Design the moving rear part of a drone's stabiliser. Datum: the hinge line, with x along it from the aircraft's centre plane, distances aft and heights from the stabiliser's mid plane.

The hinge is a 20 mm wide film tape along the top, 4.5 mm above the mid plane. The fixed part is 502 mm wide there with rounded tips, 10 mm thick before its underside is cut flat at 4.5 mm below the mid plane. Its rear face starts 0.5 mm ahead of the hinge and slopes away forward at 30°. The surface must carry on that section to a trailing edge 49 mm aft.

It swings 20° up and down against 0.11 N·m. The control horn and its backing plate, each 20 x 17 mm, sit at x -42, from 3 to 20 mm aft, below and above. They are drawn together to 6.5 mm apart. Four 4.6 mm bosses pass between them, 12 mm apart across and 9 mm along. Keep it light. 2,000 a year.

At 9 mm thick in front and 3 mm at the trailing edge, there is nothing worth hollowing out. Solid moulded foam weighs about 24 g at 150 kg/m³ and holds its shape over 502 mm. It is parted on its chord.

The front face is square, 0.5 mm behind the hinge. The 30° slope of the fixed part already leaves room for 20° of downward swing, so no second bevel is needed. A flat is cut along the top for the tape, so that the film lies flat and bends only along the hinge.

The horn's force enters through two parallel seats, 7 mm apart. The plates close to 6.5 mm, so they squeeze the foam by 0.5 mm and can't rock. Four 4.7 mm holes fit the bosses closely and take the side loads. A shallow crease, 0.5 mm deep, runs along the top 10 mm ahead of the trailing edge.

The model, in CadQuery:

```python
"""Elevator. x runs to the left from the aircraft's centre plane, y aft from its nose, with the hinge line at y 1247, and z up from the stabiliser's mid plane."""

import math
import cadquery as cq

PLY = 3
BOND = 0.1  # glue line round what is set into foam
EDGE = 3
FIN_TOP = 252.5
STAB_Z, STAB_TRAIL = 260, 1296
STAB_ROWS = [(0, 1140, 5), (219, 1177, 5), (229, 1181, 5), (238, 1189, 5), (245, 1201, 4.4), (249, 1214, 3.4), (251, 1230, 2)]  # x, leading edge, half thickness at the hinge
STAB_FLAT = FIN_TOP + PLY - STAB_Z  # the flat of its underside
ELEVATOR_Y = 1247
HINGE_GAP = 1
TAPE_W = 20
CREASE_AHEAD, CREASE_D, CREASE_DEPTH = 10, 1.4, 0.5  # the line along the trailing edge of ailerons and elevator
PLATE_W = 20
PLATE_L = 17
PLATE_FRONT = 3
PLATE_PITCH = (12, 9)
PLATE_BOSS = 4.6
HORN_GRIP = 7
ELEVATOR_HINGE = (-42, ELEVATOR_Y, 4.5)  # on the hinge line, at the horn
SLOPE = math.radians(3)  # of the skin at the hinge
HORN_HOLES = [(a * PLATE_PITCH[0] / 2, PLATE_FRONT + (PLATE_L + b * PLATE_PITCH[1]) / 2) for a in (-1, 1) for b in (-1, 1)]


def spread(s):
    """Half thickness of a NACA four-digit section of unit thickness, at the fraction s of its chord."""
    return 5 * (0.2969 * math.sqrt(s) - 0.126 * s - 0.3516 * s ** 2 + 0.2843 * s ** 3 - 0.1036 * s ** 4)


def foil_height(lead, half, s):
    """Half thickness at the fraction s of the chord, for a symmetric section that has the given half thickness at its hinge line."""
    hinge = (ELEVATOR_Y - lead) / (STAB_TRAIL - lead)
    thick = (half - EDGE / 2 * hinge) / spread(hinge)
    return thick * spread(s) + EDGE / 2 * s


def foil(x, lead, half):
    """The aerofoil of one row, with a blunt trailing edge."""
    points = []
    for k in range(-8, 9):
        s = (k / 8) ** 2
        side = 1 if k > 0 else -1
        points.append(cq.Vector(x, lead + s * (STAB_TRAIL - lead), side * foil_height(lead, half, s)))
    return cq.Wire.assembleEdges([
        cq.Edge.makeSpline(points, parameters=[float(i) for i in range(len(points))]),
        cq.Edge.makeLine(points[-1], points[0]),
    ])


# The stabiliser's skin aft of the hinge gap, and above the flat
sections = [foil(*row) for row in STAB_ROWS]
elevator = (
    cq.Workplane(obj=cq.Solid.makeLoft(sections[:2]))
    .union(cq.Workplane(obj=cq.Solid.makeLoft(sections[1:])))
    .intersect(
        cq.Workplane("XY")
        .box(800, 90, 30, centered=(True, False, False))
        .translate((0, ELEVATOR_Y + HINGE_GAP / 2, STAB_FLAT))
    )
    .mirror("YZ", union=True)
)

# Side view at the horn: x aft along the skin, y out of it
side_view = cq.Plane(origin=ELEVATOR_HINGE, xDir=(0, math.cos(SLOPE), -math.sin(SLOPE)), normal=(1, 0, 0))

tape = TAPE_W / 2 + BOND
tape_seat = (
    cq.Workplane(side_view)
    .polyline([(-tape, 0), (tape, 0), (tape, 10), (-tape, 10)])
    .close()
    .extrude(400, both=True)
)

# Parallel seats for the backing plate and the horn, and snug holes for the horn's bosses
seat_w, back = PLATE_W / 2 + 0.3, PLATE_FRONT + PLATE_L + 0.3
plate_seat = (
    cq.Workplane(side_view)
    .polyline([(0, 0), (back, 0), (back + 1, 5), (0, 5)])
    .close()
    .extrude(seat_w, both=True)
)
horn_seat = (
    cq.Workplane(side_view)
    .polyline([(-5, -HORN_GRIP), (-5, -25), (back + 3, -25), (back, -HORN_GRIP)])
    .close()
    .extrude(seat_w, both=True)
)
horn_holes = (
    cq.Workplane("XY", origin=ELEVATOR_HINGE)
    .pushPoints([(x, y * math.cos(SLOPE) - HORN_GRIP / 2 * math.sin(SLOPE)) for x, y in HORN_HOLES])
    .circle((PLATE_BOSS + BOND) / 2)
    .extrude(15, both=True)
)

# The crease runs straight between the tips
_, lead, half = STAB_ROWS[0]
tip = STAB_ROWS[-2][0]
crease_z = foil_height(lead, half, 1 - CREASE_AHEAD / (STAB_TRAIL - lead)) + CREASE_D / 2 - CREASE_DEPTH
crease = (
    cq.Workplane("YZ", origin=(0, STAB_TRAIL - CREASE_AHEAD, crease_z))
    .circle(CREASE_D / 2)
    .extrude(tip, both=True)
)

result = elevator.cut(tape_seat).cut(plate_seat).cut(horn_seat).cut(horn_holes).cut(crease)
```
